The thin deck sheet of a load cart needs support between the main members of its welded frame. Design the rib that gives it.

- It spans 398.4 mm between two side members and is welded to both.
- The frame is 31.75 mm high. The rib must touch the deck above and not stand out below.
- The nearest main members leave 258 or 290 mm clear, and the rib stands in the middle of that gap. The deck should span no more than 130 mm unsupported.
- Worst load: one corner of a heavy crate, 735 N at mid-span.
- Nothing is bolted to it.
- Dry indoor use with damp cleaning; 150 a year.

With no screws to hold, the rib can be lighter than a main member. I choose 304 square tube, 31.75 mm with a 1.6 mm wall. Its height matches the frame, and its width cuts the wider gap, 290 mm, to about 129 mm on each side. 304 stands damp cleaning without paint.

Taken as simply supported, 735 N at mid-span gives 73 N m. The section modulus is about 1,740 mm³, so the stress is 42 MPa and the sag about 0.2 mm. The welded ends reduce both.

The tube is sawn square to 398.4 mm. One 3 mm hole in the middle of the lower wall vents it, because both ends are closed by welding. The hole faces down, so it doesn't collect dirt and the deck doesn't cover it.

The part in build123d (millimetres):

```python
"""Deck rib."""

from build123d import *

DECK_W = 500
TUBE_W = 50.8
TUBE_H = 31.75
TUBE_R = 3.5
RIB_WALL, VENT_D = 1.6, 3
CROSS_L = DECK_W - 2 * TUBE_W


def circles(plane, d, points):
    with BuildSketch(plane) as holes:
        with Locations(*points):
            Circle(d / 2)
    return holes.sketch


def tube_section(plane, w, wall):
    with BuildSketch(plane) as section:
        RectangleRounded(w, TUBE_H, TUBE_R)
        RectangleRounded(w - 2 * wall, TUBE_H - 2 * wall, TUBE_R - wall, mode=Mode.SUBTRACT)
    return section.sketch


with BuildPart() as tube:
    extrude(tube_section(Plane.YZ, TUBE_H, RIB_WALL), amount=CROSS_L / 2, both=True)
    extrude(circles(Plane.XY, VENT_D, [(0, 0)]), amount=-TUBE_H, mode=Mode.SUBTRACT)  # vent for welding

result = tube.part
```
